- Holds 5 L of crop spray under a drone, with some air left over, and empties almost fully.
- Datum: the aircraft's middle, at the underside of the plate that carries the tank; x right, y forward, z up.
- Hung by four M4 screws at (±110, ±76).
- Pump, 388 g: its foot stands upright at x = -71.5, with four M4 screws at y = 10 ± 27 and z = -107.5 ± 12. Its body reaches 52 mm further left, from z = -83 downward.
- Standard caps: DIN 61 filler, 68 mm across, and DIN 28 outlet.
- A battery tray overhead ends at y = 90; the filler must open in front of it.
- Legs of 16 mm stand at (±113, ±113) and splay outward below.
- Ground at z = -256. The outlet cap hangs 22 mm below its neck and needs 40 mm of clearance.
- Screw threads must not leak. 500 a year, so a cheap tool.

HDPE withstands crop chemicals, and rotomoulding makes a closed hollow body in a simple two-part mould. A blow mould would cost more than 500 tanks a year justify. The wall is 2.5 mm.

The body is about 255 mm wide with upright flanks, which puts most liquid high up between the legs. Below them it narrows like a funnel to a small flat floor round the outlet, so little more than a film stays behind. A bulge at the rear and a nose in front bring the volume to an estimated 5.35 L, 7 % over the charge. The nose carries the filler 127 mm forward, where its cap clears the tray by 3 mm.

A niche in the left side, 82 mm wide, takes the pump close to the outlet.

Shrinkage is the risk: half a percent of uncertainty over 220 mm is 1.1 mm. The eight 11 mm holes for the weld-in screw bosses are therefore drilled in a jig after moulding. Both necks have moulded threads.

CAD program (CadQuery, mm):

```python
"""Tank. Holds 5.35 L, which leaves 7 % of air over its 5 L. The bosses' holes are drilled in a jig, so that their pattern doesn't shrink with the moulding.

Here z = 0 is the tank's top face, 3.5 mm below the brief's datum: the bosses' flanges stand 3.5 mm proud of the wall, under the plate and behind the pump's foot alike.
"""

import math
import cadquery as cq

TANK_BOLTS = [(x, y) for x in (-110, 110) for y in (-76, 76)]
FILLER_X = 32
TANK_ROWS = [(0, 123, -90, 90, -106, 163, 46, FILLER_X, 14, 15, 36),
             (-15, 128, -93, 94, -116, 167, 50, FILLER_X, 16, 24, 40),
             (-68, 126, -79, 91, -98, 142, 48, FILLER_X, 16, 20, 34),
             (-162, 42, -30, 52, -37, 64, 14, 12, 10, 8, 8)]
TANK_WALL, TANK_EDGE, TANK_COVE, TANK_ROOT, BULGE_FLANK, NOSE_FLANK = 2.5, 6, 4, 2, 35, 4
SUMP_Z = TANK_ROWS[-1][0]
NICHE_X, NICHE_W, NICHE_TOP, NICHE_CORNER, NICHE_DRAFT = -68, 82, -77, 10, 2  # the pump's niche
FILLER_Y, FILLER_D, FILLER_H, FILLER_PITCH = 127, 60, 20, 6  # DIN 61 neck
DRAIN_D, DRAIN_H, DRAIN_PITCH, DRAIN_BORE = 28, 16, 3, 20  # DIN 28 neck
NECK_GASKET = 1.5
BOSS_PILOT_D = 11
PUMP_Y = 10
PUMP_Z = -104
PUMP_BOLTS = [(y, z) for y in (-27, 27) for z in (-12, 12)]


def tan(angle):
    return math.tan(math.radians(angle))


FILLER, DRAIN_NECK = (FILLER_D, FILLER_PITCH), (DRAIN_D, DRAIN_PITCH)
FILLER_AT = cq.Location((FILLER_X, FILLER_Y, FILLER_H + NECK_GASKET))
DRAIN_AT = cq.Location((0, 0, SUMP_Z - DRAIN_H - NECK_GASKET), (1, 0, 0), 180)


def neck_core(d, pitch):
    return d - 2 * pitch / 3


def neck_thread(d, pitch):
    """The turns on a neck, under its cap's floor."""
    root, crest = neck_core(d, pitch) / 2 - 0.3, d / 2
    half_root, half_crest = 0.3 * pitch, 0.12 * pitch
    path = cq.Wire.makeHelix(pitch, pitch / 2, root)
    half_turn = (
        cq.Workplane("XZ")
        .polyline([(root, -half_root), (crest, -half_crest), (crest, half_crest), (root, half_root)])
        .close()
        .sweep(path, isFrenet=True)
        .val()
    )
    top = -NECK_GASKET - 0.75 * pitch
    return [half_turn.moved(cq.Location((0, 0, top - k * pitch / 2), (0, 0, 1), 180 * k)) for k in range(1, 4 + (pitch < 4))]


def tank_section(k, inset):
    """The outline at the k-th row, or the one that lies so far inside its leaning walls."""
    above, row, below = (TANK_ROWS[min(max(n, 0), len(TANK_ROWS) - 1)] for n in (k - 1, k, k + 1))
    lift = inset * (-1 if row is above else 1 if row is below else 0.3 * (k - 1))

    def wall(n):
        leans = [(abs(a[n]) - abs(b[n])) / (a[0] - b[0]) for a, b in ((above, row), (row, below)) if a is not b]
        return math.copysign(abs(row[n]) + sum(lift * lean - inset * math.hypot(1, lean) for lean in leans) / len(leans), row[n])

    half, rear, front, bulge, nose, root = (wall(n) for n in range(1, 7))
    corner_r, bulge_r, nose_r = (r - inset for r in row[8:])
    bulge_root = root + inset * (1 - tan(45 - BULGE_FLANK / 2))
    right, left = ([(s * (bulge_root - (rear - bulge) * tan(BULGE_FLANK)), bulge, bulge_r), (s * bulge_root, rear, TANK_COVE + inset), (s * half, rear, corner_r), (s * half, front, corner_r),
                    (row[7] + s * root, front, TANK_COVE + inset), (row[7] + s * (root - (nose - front) * tan(NOSE_FLANK)), nose, nose_r)] for s in (1, -1))
    points = [(x, y) for x, y, r in right + left[::-1]]
    plan = cq.Sketch().polygon(points + points[:1])
    for x, y, r in right + left:
        plan = plan.vertices(cq.selectors.NearestToPointSelector((x, y, 0))).fillet(r).reset()
    return plan.moved(cq.Location((0, 0, row[0] + lift)))


def pump_niche(inset):
    sections = []
    for x in (NICHE_X + inset, -TANK_ROWS[1][1]):
        more = inset + (NICHE_X - x) * tan(NICHE_DRAFT)
        section = cq.Sketch().rect(NICHE_W + 2 * more, NICHE_TOP - SUMP_Z + 2 * more).vertices().fillet(NICHE_CORNER + more).reset()
        sections.append(section.moved(cq.Location((0, 0, x))))
    return (
        cq.Workplane("YZ", origin=(0, PUMP_Y, (NICHE_TOP + SUMP_Z) / 2))
        .placeSketch(*sections)
        .loft(ruled=True)
        .faces(">X").edges().fillet(TANK_COVE + inset)
    )


def tank_body(inset):
    """The tank's outside, or with the wall as inset, its inside."""
    body = (
        cq.Workplane("XY")
        .placeSketch(*[tank_section(k, inset) for k in range(len(TANK_ROWS))])
        .loft(ruled=True)
        .edges().filter(lambda e: abs(e.startPoint().z - e.endPoint().z) < 0.01)
        .fillet(TANK_EDGE - inset)
    )
    niche = pump_niche(inset)
    skin = body.val().Shells()[0]

    def on_mouth(edge):
        """Whether an edge lies where the niche breaks through the tank's skin."""
        middle = cq.Vertex.makeVertex(*edge.positionAt(0.5).toTuple())
        return niche.val().distance(middle) < 1e-3 and skin.distance(middle) < 1e-3

    body = body.cut(niche).edges().filter(on_mouth).fillet(TANK_EDGE - inset)
    # Filler and drain
    for x, y, root, tip, d in ((FILLER_X, FILLER_Y, -2 * TANK_WALL, FILLER_H - inset, neck_core(*FILLER)), (0, 0, SUMP_Z + 2 * TANK_WALL, SUMP_Z - DRAIN_H + inset, neck_core(*DRAIN_NECK))):
        body = body.union(cq.Workplane("XY", origin=(x, y, root)).circle(d / 2 - inset).extrude(tip - root))
    roots = [edge for face in body.faces("|Z").vals() for wire in face.innerWires() for edge in wire.Edges()]
    body = body.newObject(roots).fillet(TANK_ROOT + inset)
    if not inset:
        turns = [turn.moved(at) for at, neck in ((FILLER_AT, FILLER), (DRAIN_AT, DRAIN_NECK)) for turn in neck_thread(*neck)]
        body = cq.Workplane(obj=body.val().fuse(*turns).clean())
    return body


FILLER_BORE = FILLER_D - 2 * TANK_WALL - 5
DRILL_DEPTH = TANK_WALL + 1

tank_bosses = cq.Workplane("XY").pushPoints(TANK_BOLTS).circle(BOSS_PILOT_D / 2).extrude(-DRILL_DEPTH)
pump_bosses = cq.Workplane("YZ", origin=(NICHE_X, PUMP_Y, PUMP_Z)).pushPoints(PUMP_BOLTS).circle(BOSS_PILOT_D / 2).extrude(DRILL_DEPTH)
filler_bore = cq.Workplane("XY", origin=(FILLER_X, FILLER_Y, FILLER_H)).circle(FILLER_BORE / 2).extrude(-DRILL_DEPTH)
drain_bore = cq.Workplane("XY", origin=(0, 0, SUMP_Z - DRAIN_H)).circle(DRAIN_BORE / 2).extrude(DRILL_DEPTH)

result = (
    tank_body(0)
    .cut(tank_body(TANK_WALL))
    .cut(tank_bosses)
    .cut(pump_bosses)
    .cut(filler_bore)
    .cut(drain_bore)
)
```
